We need the tube that joins a dial indicator's round case to its holder and guides the measuring spindle. Sizes run from its lower end. The case's outer face lies at 24 mm and its inner face at 30.5 mm, with a 7.97 mm hole between them for a press fit. Below the case the tube must suit 8 mm h6 holders. A bronze bush, 6.023 to 6.037 mm outside and 4.5 mm long, is pressed in flush with the lower end. A 3.97 mm spindle slides through and must never be pinched. A 5 mm screw bears on the side anywhere from 8.25 to 17.25 mm up, with as much as 2.9 kN, against the far wall of an 8.03 mm bore. A 100 N push on the spindle's stop reaches the tube through the bush. Oily workshop, 8,000 a year.

The side screw decides the material. I take an 8 mm length of tube as a ring with a 4.5 mm bore and 1.75 mm wall. Under 2.9 kN it bends to about 700 MPa, which would crush soft stainless. So it is 420 stainless, turned, drilled, hardened to 42 HRC and then ground. The ring closes by about 0.02 mm, and the spindle has 0.26 mm of air on each side.

The outside is ground to 8 h6, which is also 0.02 to 0.03 mm tight in the case. The lowest 4.5 mm is ground to 7.98 mm, because the bush swells the thin wall there by up to 0.016 mm and the end would otherwise jam in a close holder. The price is that this short length may fall just below h6. The bush's 6 mm seat runs 1 mm deeper than the bush, and 0.4 mm chamfers lead both ends in.

CAD program (OpenSCAD, mm):

```openscad
// Stem. Its nose is ground under size, since the bush swells it.

$fn = 96;

STEM_D = 8;
STEM_BORE = 4.5;
STEM_END = -50;
NOSE_D = 7.98;
BUSH_D = 6;
BUSH_L = 4.5;
CASE_BORE = 39;
STEM_L = -STEM_END - CASE_BORE / 2;
CHAMFER = 0.4;

module stem() {
    rotate_extrude()
        polygon([
            [BUSH_D / 2, 0],
            [NOSE_D / 2 - CHAMFER, 0],
            [NOSE_D / 2, CHAMFER],
            [NOSE_D / 2, BUSH_L],
            [STEM_D / 2, BUSH_L],
            [STEM_D / 2, STEM_L - CHAMFER],
            [STEM_D / 2 - CHAMFER, STEM_L],
            [STEM_BORE / 2, STEM_L],
            [STEM_BORE / 2, BUSH_L + 1],
            [BUSH_D / 2, BUSH_L + 1]
        ]);
}

stem();
```
